Design the cover for a foam float at the bow of an underwater vehicle, 20 a year; it floods, must hold no air, and carries only the float's lift of about 5 N. Take x from the vehicle's mid-length, y from the cover's centre line and z from the top of the shelf that it stands on, which is 100 mm wide and ends at x = 200. The float spans x = 55.5 to 192 and 85.2 wide up to z = 30, then x = 57 to 184.5 and 81 wide up to z = 60. A thruster duct of radius 48.5 stands upright within 1.5 mm of the origin, up to z = 41; a tube passes 54 mm to one side and a frame plate 50.5 mm to the other. Screws come up through the shelf at x = 59 and 192 into blocks, 12 mm across, that are bonded inside the end walls and stand on the shelf.

A thin shell at 20 a year suits vacuum forming: 4 mm white ABS sheet over one form, then trimmed. With a margin of 30 mm all round, about 340 cm² of sheet stretch to 570 cm², so 4 mm thins to 2.4 mm on average: the roof stays thicker, and the walls come to about the 2 mm drawn. Sheet of 2 mm would leave them only about 1 mm. The shell must come off that form, so its sides lean 5°, and the scoop and the foot of the outer end 3°.

The foot is 96 mm wide, which leaves 2.5 mm to the frame plate. A scoop of radius 51 goes round the duct with 2.5 mm to spare at the middle. The outer end meets the shelf's end at x = 200 and leans back further up, as the float's shorter upper tier allows.

The roof slopes by about 4° and is highest near the duct. Five routed slots, 34 x 3 mm, lie at that high end, so air finds its way out. The rim stops 0.3 mm above the shelf, so that the blocks seat first and the screws don't bend the shell. The outer end also has a shallow panel, 0.35 mm deep at its upper step.

CAD program (CadQuery, mm):

```python
"""Front fairing."""

from math import hypot, radians, tan
import cadquery as cq

FRONT = 0
SHELF_FAR = (200, 214)
FAIRING_HALF = 48
FAIRING_DRAFT = 5
FAIRING_WALL = 2
FAIRING_INNER_END = [(40, -10), (52, 54.5), (66, 72.5)]  # (distance from mid-length, height)
FAIRING_OUTER_END = ([(185.5, 63.5), (207, -10)], [(203, 62.5), (218, -10)])
FAIRING_R, FAIRING_END_R, FAIRING_SCOOP_R = 20, 8, 51
FAIRING_RIM_GAP = 0.3  # the blocks seat on the shelf, and the rim stands off it
FAIRING_LEAST_DRAFT = 3  # in the scoop and at the foot of the outer end
VENTS, VENT_PITCH, VENT_X, VENT_LENGTH, VENT_W = 5, 11.5, 88.5, 34, 3
VENT_CENTRES = [(VENT_X, (k - VENTS // 2) * VENT_PITCH) for k in range(VENTS)]
PANEL_DEPTH, PANEL_FOOT, PANEL_TOP, PANEL_STEP = 0.35, 17.5, (49.5, 47), 2.5  # the outer end's panel sinks in under a narrow step, and runs out in the corners
FLOAT_TIERS = [(55.5, (192, 206.5), 42.6, 30), (57, (184.5, 200.5), 40.5, 60)]
FLOAT_HEIGHT = FLOAT_TIERS[-1][-1]


def fairing_body(end, inset, foot=0):
    """The fairing's outer form, or the room that lies inset under it; it ends by foot below the shelf's top (z = 0), or above it if foot is negative."""
    lean, slight, high = tan(radians(FAIRING_DRAFT)), tan(radians(FAIRING_LEAST_DRAFT)), 80
    half, far, scoop = FAIRING_HALF - inset, SHELF_FAR[end] - inset, FAIRING_SCOOP_R + inset

    side = cq.Workplane("XZ").polyline(FAIRING_INNER_END + FAIRING_OUTER_END[end]).close()
    if inset:
        side = side.offset2D(-inset, "intersection")
    bend_x, bend_z = FAIRING_INNER_END[1]
    body = (
        side.extrude(high, both=True)
        .edges(cq.selectors.NearestToPointSelector((bend_x, 0, bend_z)))
        .fillet(25 - inset)
    )

    section = (
        cq.Workplane("YZ")
        .polyline([(-half - 20 * lean, -20), (half + 20 * lean, -20), (half - high * lean, high), (high * lean - half, high)])
        .close()
        .extrude(2 * SHELF_FAR[end])
    )
    body = body.intersect(section)
    body = (
        body.edges()
        .filter(lambda e: e.Center().x > VENT_X and e.Center().z > 0)
        .fillet(FAIRING_R - inset)
    )
    body = (
        body.edges()
        .filter(lambda e: e.BoundingBox().xmax < VENT_X and e.Center().z > 0)
        .filter(lambda e: e.BoundingBox().ylen < half or e.Center().z > 65)
        .fillet(FAIRING_END_R - inset)
    )

    limits = (
        cq.Workplane("XZ")
        .polyline([(0, -foot), (far + foot * slight, -foot), (far - high * slight, high), (0, high)])
        .close()
        .extrude(high, both=True)
    )
    cone = cq.Solid.makeCone(scoop - high * slight, scoop + high * slight, 2 * high, cq.Vector(0, 0, -high))
    body = body.intersect(limits).cut(cq.Workplane(obj=cone))

    (x0, z0), (x1, z1) = FAIRING_OUTER_END[end]

    def on_end(z, deep=0):
        return (x0 + (x1 - x0) * (z - z0) / (z1 - z0) - inset * hypot(x1 - x0, z1 - z0) / (z0 - z1) - deep, z)

    panel = (
        cq.Workplane("XZ")
        .polyline([
            on_end(PANEL_FOOT),
            (far + 5, PANEL_FOOT),
            on_end(PANEL_TOP[end], -5),
            on_end(PANEL_TOP[end]),
            on_end(PANEL_TOP[end] - PANEL_STEP, PANEL_DEPTH),
        ])
        .close()
        .extrude(FAIRING_HALF, both=True)
    )
    return body.cut(panel)


end = FRONT

vents = (
    cq.Workplane("XY", origin=(0, 0, FLOAT_HEIGHT))
    .pushPoints(VENT_CENTRES)
    .slot2D(VENT_LENGTH, VENT_W)
    .extrude(FAIRING_R)
)

result = (
    fairing_body(end, 0, -FAIRING_RIM_GAP)
    .cut(fairing_body(end, FAIRING_WALL))
    .cut(vents)
)
```
